- Case and heat sink of a braking resistor: 32 W mean, no fan, 40 °C air. 20,000 a year.
- Datum: centre of the mounting face; x lengthwise, z up.
- Plate: earthed steel, M4 screws at 154 x 40 mm.
- Contents: mica trough, 37.5 mm wide over its floor, which lies at z = 22, to be centred; cement is poured round it from the mounting side.
- Cover: 134.5 x 56.5 x 2 mm, not proud of the face; four M2.5 x 8 countersunk screws at 103 x 48 mm.
- Leads: two grommets in one end at y = ±14, z = 11.5; neck radius 3.2 mm, groove 2.8 mm, lips 2 mm thick and 4.5 mm in radius. They are arched: below their round tops, neck and lips run down to the cover and the mounting face with 2° sides.
- Thermal switch: M3 x 6 screw at mid-length of one side, z = 7; ear and washer take 1.9 mm.
- Earth: M4 x 10 screw from above, at the other end, with 2.8 mm of washers and a 1 mm lug under its head.
- Room: 190 x 68 x 35 mm.
- The tool opens straight, without slides.

The case must spread heat, carry earth and hold many seats, so it is one aluminium die casting; 20,000 a year carries the die. It parts at the mounting face with 2° draft.

Eight fins, 6 mm high at 8 mm pitch, enlarge the cooling surface. Three flat pads interrupt the middle groove. Walls are 3 mm, the roof 2 mm and the flanges 3 mm.

Four inner ribs take the cover screws, and low toes on them centre the trough with about 0.3 mm a side while cement flows past. A fifth rib thickens the side wall to 8.5 mm, so the M3 hole stays blind.

The cover lies 0.1 mm inside the mounting face, on the ribs and a 1.5 mm ledge. Grommet notches run out to the face, which avoids slides, and windows in the flange clear the outer lips. The earth screw has an 8 mm boss, tied to the end wall, because the flange alone is too thin for its thread.

The part in build123d (millimetres):

```python
"""Housing."""

from collections import namedtuple
from functools import cache
from math import cos, radians, sin, tan
from build123d import *
from build123d.topology import topo_explore_connected_faces

LENGTH, WIDTH, HEIGHT = 170, 60, 30
BODY_L, DRAFT, EDGE_R = 138, 2, 1
SLOPE = tan(radians(DRAFT))
FLANGE_T, FLANGE_TIP_W, FLANGE_CORNER_R, FLANGE_ROOT_R = 3, 51, 2.5, 1.5
FIXING_D, FIXING_PITCH = 5, (154, 40)  # clearance for M4 screws
FINS, FIN_PITCH, FIN_H, FIN_TIP, FIN_DRAFT, FIN_END_R = 8, 8, 6, 2, 8, 2.5
PADS = [(-BODY_L / 2, -55), (-16.5, -8), (35, 43.5)]  # from, to: flats across the middle groove
PAD_R = 2
WALL, ROOF, INSIDE_R, ROOM_R = 3, 2, 1.5, 2.5
ROOF_Z = HEIGHT - FIN_H - ROOF
ROOM_L, ROOM_W = BODY_L - 2 * WALL, WIDTH - 2 * WALL
RIB_W, RIB_REACH, RIB_PITCH = 5, 5.5, 103  # four ribs take the cover's screws, a fifth the switch's
TOE_W, TOE_REACH, TOE_H = 2.5, 8, 3  # low toes on the four centre the liner, and let the cement pass
EARTH_X, EARTH_Y, BOSS_D, BOSS_H, PIN_D, PIN_DRAFT = 74.5, 9, 10, 8, 3, 1.5  # the earth screw's cored boss on the far flange
COVER_Z = 0.1
COVER_T = 2
LEDGE = 1.5
REBATE_L, REBATE_W, SEAT_Z = ROOM_L + 2 * LEDGE, ROOM_W + 2 * LEDGE, COVER_Z + COVER_T
COVER_GRID = (RIB_PITCH, ROOM_W - 2 * RIB_REACH + RIB_W, 2, 2)
LEAD_Y = 14
LEAD_Z = 11.5
BUSHING_R = 4.5
BUSHING_LIP = 2
NOTCH_R, WINDOW_GAP = 3, 0.3
SWITCH_Z = 7
Screw = namedtuple("Screw", "d length tap_drill head_d head_h")
M2_5, M3, M4 = Screw(2.5, 8, 2.05, 5.6, 1.55), Screw(3, 6, 2.5, 5.6, 2.4), Screw(4, 10, 3.3, 8, 3.1)
RUN_OUT = 1.8  # drilled past the blind ISO 261 threads: the short run-out of DIN 76
COVER_SEATS = [hole * Pos(0, 0, SEAT_Z) * Rot(180, 0, 0) for hole in GridLocations(*COVER_GRID)]
SWITCH_PLACE = Pos(0, -WIDTH / 2 + SWITCH_Z * SLOPE, SWITCH_Z) * Rot(90 - DRAFT, 0, 0)
EARTH_PLACE = Pos(EARTH_X, EARTH_Y, BOSS_H)  # an M4 ring lug goes between its plain washers
TAPPED = [(SWITCH_PLACE, M3, 5), *[(seat, M2_5, 7) for seat in COVER_SEATS]]  # blind, with the thread's depth


def arch(radius):
    """A round top about the lead, with drafted sides down to the mounting face."""
    shoulder = (radius * cos(radians(DRAFT)), radius * sin(radians(DRAFT)))
    with BuildSketch() as outline:
        with BuildLine():
            Polyline((0, -LEAD_Z), (shoulder[0] + (LEAD_Z + shoulder[1]) * SLOPE, -LEAD_Z), shoulder)
            mirror(about=Plane.YZ)
            ThreePointArc(shoulder, (0, radius), (-shoulder[0], shoulder[1]))
        make_face()
    return outline.sketch


def is_sharp(edge, part):
    """Whether two faces meet at an angle along this edge."""
    a, b = (Face(face).normal_at(edge @ 0.5) for face in topo_explore_connected_faces(edge, part))
    return abs(a.dot(b)) < 0.9


@cache
def room():
    """The hollow of the tub, between its ribs."""
    with BuildPart() as hollow:
        with BuildSketch() as mouth:
            RectangleRounded(ROOM_L, ROOM_W, ROOM_R)
            with Locations(*GridLocations(RIB_PITCH, ROOM_W, 2, 2), (0, -ROOM_W / 2)):
                SlotOverall(2 * RIB_REACH, RIB_W, rotation=90, mode=Mode.SUBTRACT)
            rows = mouth.vertices().filter_by(lambda v: abs(v.X) < RIB_PITCH / 2 + RIB_W).group_by(Axis.Y)
            fillet(rows[0] + rows[-1], ROOM_R)
        extrude(amount=ROOF_Z)
        draft(hollow.faces().filter_by(Axis.Z, reverse=True), Plane.XY, DRAFT)
        fillet(hollow.edges().group_by(Axis.Z)[-1], INSIDE_R)
        with BuildSketch(Plane.XY.offset(ROOF_Z).reverse()):
            with GridLocations(RIB_PITCH, ROOM_W, 2, 2):
                SlotOverall(2 * TOE_REACH, TOE_W, rotation=90)
        extrude(amount=TOE_H, taper=2 * DRAFT, mode=Mode.SUBTRACT)
    return hollow.part


def rebate():
    """The cover's seat, on the ribs and on a ledge all round."""
    with BuildPart() as seat:
        with BuildSketch():
            RectangleRounded(REBATE_L, REBATE_W, ROOM_R)
        extrude(amount=SEAT_Z, taper=DRAFT)
    return seat.part


def body():
    """The drafted block that the tub and its fins fill."""
    with BuildPart() as block:
        with BuildSketch():
            Rectangle(BODY_L, WIDTH)
        extrude(amount=HEIGHT, taper=DRAFT)
        fillet(block.edges().group_by(Axis.Z)[-1].filter_by(Axis.Y), FIN_END_R)
    return block.part


def notches():
    """The bushings' seats in the end wall, open toward the mounting face."""
    with BuildPart() as seats:
        with BuildSketch(Plane.YZ.offset(-BODY_L / 2)):
            with Locations((-LEAD_Y, LEAD_Z), (LEAD_Y, LEAD_Z)):
                add(arch(NOTCH_R))
        extrude(amount=2 * WALL)
    return seats.part


def earth_boss():
    """It stands on the flange, tied to the end wall."""
    with BuildPart() as boss:
        with BuildSketch():
            with Locations((EARTH_X + BOSS_D / 2, EARTH_Y)):
                SlotOverall(2 * BOSS_D, BOSS_D, align=(Align.MAX, Align.CENTER))
        extrude(amount=BOSS_H, taper=DRAFT)
    return boss.part


tapped = True

with BuildPart() as housing:
    add(body())
    # Flanges, which narrow from the foot of their fillets
    with BuildSketch() as plan:
        root = BODY_L / 2 + FLANGE_ROOT_R + EDGE_R
        Polygon((0, 0), (LENGTH / 2, 0), (LENGTH / 2, FLANGE_TIP_W / 2), (root, WIDTH / 2), (0, WIDTH / 2), align=None)
        mirror(about=Plane.YZ)
        mirror(about=Plane.XZ)
        fillet(plan.vertices(), FLANGE_CORNER_R)
    extrude(amount=FLANGE_T, taper=DRAFT)
    roots = housing.edges().filter_by(Axis.Y).filter_by_position(Axis.Z, FLANGE_T - 0.1, FLANGE_T + 0.1)
    fillet(roots.sort_by(SortBy.LENGTH)[-2:], FLANGE_ROOT_R)
    # Grooves between the fins; the pads break the middle one
    with BuildSketch(Plane.XY.offset(HEIGHT)) as grooves:
        with GridLocations(0, FIN_PITCH, 1, FINS - 1):
            Rectangle(LENGTH, FIN_PITCH - FIN_TIP)
        for start, end in PADS:
            with Locations(((start + end) / 2, 0)):
                Rectangle(end - start, FIN_PITCH, mode=Mode.SUBTRACT)
        fillet(grooves.vertices(), PAD_R)
    extrude([-face for face in grooves.sketch.faces()], amount=FIN_H, taper=FIN_DRAFT, mode=Mode.SUBTRACT)
    floors = housing.faces().filter_by(Axis.Z).group_by(Axis.Z)[-2]
    fillet([e for e in floors.edges() if abs(e.center().X) < ROOM_L / 2], EDGE_R)
    # One blend runs round flanges, corners and fins
    fillet([e for e in housing.edges() if e.center().Z > FLANGE_T / 2 and is_sharp(e, housing.part)], EDGE_R)
    # Earth boss, with a cored hole
    add(earth_boss())
    fillet(housing.edges(Select.NEW).filter_by_position(Axis.Z, FLANGE_T / 2, HEIGHT), EDGE_R)
    with BuildSketch(EARTH_PLACE * Rot(180, 0, 0)):
        Circle(PIN_D / 2)
    extrude(amount=BOSS_H, taper=PIN_DRAFT, mode=Mode.SUBTRACT)
    # Hollow and fixing holes
    add([room(), rebate()], mode=Mode.SUBTRACT)
    with GridLocations(*FIXING_PITCH, 2, 2):
        Hole(FIXING_D / 2)
    # Notches for the bushings, and windows in the flange for their outer lips
    add(notches(), mode=Mode.SUBTRACT)
    with BuildSketch():
        with Locations((-BODY_L / 2, -LEAD_Y), (-BODY_L / 2, LEAD_Y)):
            Rectangle(BUSHING_LIP + WINDOW_GAP, 2 * (BUSHING_R + LEAD_Z * SLOPE + WINDOW_GAP), align=(Align.MAX, Align.CENTER))
    extrude(amount=LEAD_Z, taper=-DRAFT, mode=Mode.SUBTRACT)
    # Tapped holes: blind in the ribs for switch and cover, through the boss for the earth screw
    if tapped:
        for place, screw, depth in TAPPED:
            with Locations(place):
                CounterBoreHole(screw.tap_drill / 2, screw.d / 2, depth, depth + RUN_OUT)
        with Locations(EARTH_PLACE):
            Hole(M4.d / 2)

result = housing.part
```
